Near the front hinge of a drone, two struts from the landing legs must meet the main tube. Take the datum on that 25 mm tube's axis, where the struts' axes cross it. The struts are 10 mm tubes that start 25 mm from there, and run 47.7 degrees to either side of the main tube's forward direction and 20.9 degrees down. Two lattice plates, 30 mm apart above and below the axis, are bolted through this joint with M3 at x 43, y ±19 mm. Behind it the hinge's own sleeve, 29 mm across, ends on the main tube at x 2 mm, and the joint must stay clear of it. A 60 N knock on the outer guard puts about 200 N along a strut. Tubes are bonded. The yearly need is 40.

Three tube axes at compound angles make this a printed part: nylon powder printing forms the sockets at any angle, with no supports and no mould for 40 pieces.

The main bore is 25.4 mm, which leaves 0.2 mm all round for epoxy, in a sleeve 46 mm long with 2.2 mm walls. Each strut socket runs from 25 to 45 mm out. That gives 20 mm of bond: 200 N over π x 10 x 20 mm² is 0.3 MPa, a light load for epoxy. Starting at 25 mm also leaves about 3.5 mm of nylon between the strut's end and the main bore. Lead-ins of 0.5 mm at the mouths help the tubes in.

At x 43 a cross lug 30 mm high fills the space between the plates, so their two bolts clamp solid nylon.

The part in build123d (millimetres):

```python
"""Front root block."""

from functools import cache
from build123d import *

BOND = 0.4
LEAD = 0.5  # lead-in at the mouth of a socket
M3_PRINT = 3.6
AXIS_Z = 210  # spine, crossbar and boom
FRONT = 0
STRUT = (10, 1)
SPINE = (25, 1)
CROSS_X = 310
BLOCK_H = 30  # between the lattice plates
APEX_X = 150  # the struts aim at this point of the spine
ROOT_BOLT = (-117, 19)
LEG_Y = (176, 147)  # front, rear: the legs pass each other when folded
JUNCTION_Z = 119
SOCKET_WALL = 2.2
UP = (Align.CENTER, Align.CENTER, Align.MIN)
DOWN = (Align.CENTER, Align.CENTER, Align.MAX)
X = Vector(1, 0, 0)
ZERO = Vector(0, 0, 0)
SIDES = (1, -1)


def facing(point, way):
    """A place at point, with its z along way."""
    return Plane(origin=Vector(point), z_dir=Vector(way)).location


def barrel(start, way, d, near, far, mode=Mode.ADD):
    """A cylinder on the line from start along way, between two distances."""
    with Locations(facing(Vector(start) + way * near, way)):
        Cylinder(d / 2, far - near, align=UP, mode=mode)


def socket(start, way, tube, near, far, through=False, play=BOND):
    """The bore for a tube, with a lead-in at each open end."""
    r = (tube[0] + play) / 2
    barrel(start, way, 2 * r, near, far, Mode.SUBTRACT)
    for mouth, out in [(far, way)] + [(near, -way)] * through:
        with Locations(facing(Vector(start) + way * mouth, out)):
            Cone(r, r + LEAD, LEAD, align=DOWN, mode=Mode.SUBTRACT)


def boss_d(tube):
    return tube[0] + BOND + 2 * SOCKET_WALL


APEX = Vector(APEX_X, 0, AXIS_Z)
STRUT_START = 25


def junction(end):
    return Vector(CROSS_X, LEG_Y[end], JUNCTION_Z)


def strut_way(end):
    return (junction(end) - APEX).normalized()


@cache
def make_root_block(end):
    """On the spine, from the apex: it takes both struts and the first bolts of the lattice."""
    bolt, reach = CROSS_X + ROOT_BOLT[0] - APEX_X, 45
    ways = [Vector(strut_way(end).X, s * strut_way(end).Y, strut_way(end).Z) for s in SIDES]
    with BuildPart() as block:
        barrel(ZERO, X, boss_d(SPINE), 3, bolt + 6)
        with BuildSketch():
            with Locations((bolt, 0)):
                SlotCenterToCenter(2 * ROOT_BOLT[1], 10, rotation=90)
                with GridLocations(0, 2 * ROOT_BOLT[1], 1, 2):
                    Circle(M3_PRINT / 2, mode=Mode.SUBTRACT)
        extrude(amount=BLOCK_H / 2, both=True)
        for way in ways:
            barrel(ZERO, way, boss_d(STRUT), 14, reach)
        socket(ZERO, X, SPINE, 3, bolt + 6, through=True)
        for way in ways:
            socket(ZERO, way, STRUT, STRUT_START, reach)
    return block.part


result = make_root_block(FRONT)
```
